The on-off switch of a pool robot is a slider pushed by a wet thumb, with up to 20 N, over 7 mm. It carries a magnet holder underneath, which works a sensor through a sealed wall. Yours is the piece that the thumb touches.

Datum: the plane tangent to the roof at the slider's middle; the roof curves with a 138 mm radius along the travel. The slider runs in a well 52.5 mm long and 21.8 mm wide at its floor. The well's floor is 6 mm below the datum, 2 mm thick, with two slots, 6.9 mm wide and 14.5 mm long, whose centres are 23 mm apart. Below the floor comes the magnet holder: its top is 8.4 mm below the datum, 2.2 mm thick, with 3.2 mm holes 23 mm apart. An O-ring between holder and floor holds the setting. Chlorinated water, sand, no grease. 40,000 a year.

The slider is moulded in unfilled PBT, which slides on other plastics without grease, barely swells in water and withstands chlorine at a pool's strength and warmth. Acetal slides as well, but chlorine attacks it, even at the few parts per million of a pool, and can crack it where a screw keeps it stretched, as in both stems.

It is a round-ended cap, 40 x 20 mm, which leaves room in the well for the travel. Its top follows the roof's curve 4.5 mm higher, and is dished by 0.8 mm. A small ring with four cross ribs stands up in the dish near one end, so a wet thumb finds it and doesn't slip.

Two 6.4 mm stems go through the slots with 0.25 mm to spare each side. They end 8.4 mm below the datum, where the magnet holder is screwed to them, each stem with a pilot hole for a 2.9 mm screw. From foot to stem end is 2.45 mm against a 2 mm floor, so tightening the screws can't clamp the slider; the O-ring takes up the slack.

The underside is hollowed to leave 2 mm side walls, which keeps the moulding from sinking and gives sand somewhere to go.

The part in build123d (millimetres):

```python
"""Switch slider, in unfilled PBT: pool chlorine attacks acetal."""

import math
from build123d import *

SIGNS = (-1, 1)
PILOT_SMALL = 2.3
PIN_DRAFT = 0.6
DOME_R, DOME_CZ = 138, 79  # the roof is an arc about Y
SWITCH_FLOOR = -6
SLIDER_L = 40
SLIDER_W = 20
SLIDER_H = 4.5
STEM_X = 11.5


def tan(degrees):
    return math.tan(math.radians(degrees))


def turned(profile, at=Plane.XY, arc=360):
    """A profile of (radius, height) or (radius, height, corner radius), revolved about the normal of a plane."""
    with BuildPart() as body:
        with BuildSketch(Plane.XZ) as section:
            Polygon(*[p[:2] for p in profile], align=None)
            for p in profile:
                if len(p) == 3:
                    fillet(section.vertices().sort_by_distance((p[0], p[1], 0))[0], p[2])
        revolve(axis=Axis.Z, revolution_arc=arc)
    return body.part.moved(Location(at))


def post(x, y, z0, z1, d, draft=1.0):
    """A boss or a cored hole: d across at z1, growing toward its root at z0."""
    return turned([(0, z0), (d / 2 + abs(z1 - z0) * tan(draft), z0), (d / 2, z1), (0, z1)], Plane((x, y, 0)))


def pilot(x, y, z0, z1, d):
    """A cored hole for a thread-forming screw, with its mouth at z0."""
    return post(x, y, z0, z1, d + 0.1 - 2 * abs(z1 - z0) * tan(PIN_DRAFT), PIN_DRAFT)


def outline(points, radius=0.0):
    """A polygon with rounded corners; a third number at a point is that corner's own radius."""
    if sum(a[0] * b[1] - a[1] * b[0] for a, b in zip(points, [*points[1:], points[0]])) < 0:
        points = points[::-1]
    with BuildSketch() as sketch:
        Polygon(*[p[:2] for p in points], align=None)
        for p in points:
            if r := (p[2] if len(p) == 3 else radius):
                fillet(sketch.vertices().sort_by_distance((p[0], p[1], 0))[0], r)
    return sketch.face()


def raised(face, z0, z1, draft=1.0, at=Plane.XY):
    """An outline at z0, extruded to z1 and drawing in by the draft."""
    with BuildPart() as body:
        extrude(face, amount=abs(z1 - z0), dir=(0, 0, 1), taper=draft)
        if z1 < z0:
            mirror(about=Plane.XY, mode=Mode.REPLACE)
    return body.part.moved(Location(at.offset(z0)))


def block(x0, x1, y0, y1, z0, z1, radius=0.0, draft=1.0):
    """A rib, pad or pocket with its root at z0."""
    return raised(outline([(x0, y0), (x1, y0), (x1, y1), (x0, y1)], radius), z0, z1, draft)


def roof_drum(height):
    """The dome's roof as a whole drum, raised by a height."""
    return turned([(0, -30), (DOME_R + height, -30), (DOME_R + height, 30), (0, 30)], Plane((0, 0, DOME_CZ), x_dir=(0, 0, -1), z_dir=(0, 1, 0)))


STEM_D = 6.4


def slider_plan(grow=0.0):
    with BuildSketch() as plan:
        SlotOverall(SLIDER_L + 2 * grow, SLIDER_W + 2 * grow)
    return plan.face()


foot, tip = SWITCH_FLOOR + 0.05, SWITCH_FLOOR - 2.4

def crown(height):
    return roof_drum(height).moved(Location((0, 0, -DOME_CZ - DOME_R)))

with BuildPart() as dish:
    add(raised(slider_plan(-2), -2, 8, 0))
    add(crown(SLIDER_H - 0.8), mode=Mode.SUBTRACT)
with BuildPart() as slider:
    add(raised(slider_plan(), foot, 8, 2))
    add(crown(SLIDER_H), mode=Mode.INTERSECT)
    add([dish.part, raised(slider_plan(-2), foot, 0.8, 2)], mode=Mode.SUBTRACT)
    add(turned([(5, 2.5), (6, 2.5), (6, SLIDER_H - 0.7), (5, SLIDER_H - 0.5)], Plane((-10, 0, 0))))  # ring for the thumb
    for x in (-2.7, -0.9, 0.9, 2.7):  # ribs across the ring
        half = math.sqrt(4.3 ** 2 - x ** 2)
        add(block(x - 10.4, x - 9.6, -half, half, 2.5, SLIDER_H - 0.6, 0, 3))
    for s in SIGNS:
        add(post(s * STEM_X, 0, 1.5, tip, STEM_D, 0.5))
        add(pilot(s * STEM_X, 0, tip - 1, 0.8, PILOT_SMALL), mode=Mode.SUBTRACT)

result = slider.part
```
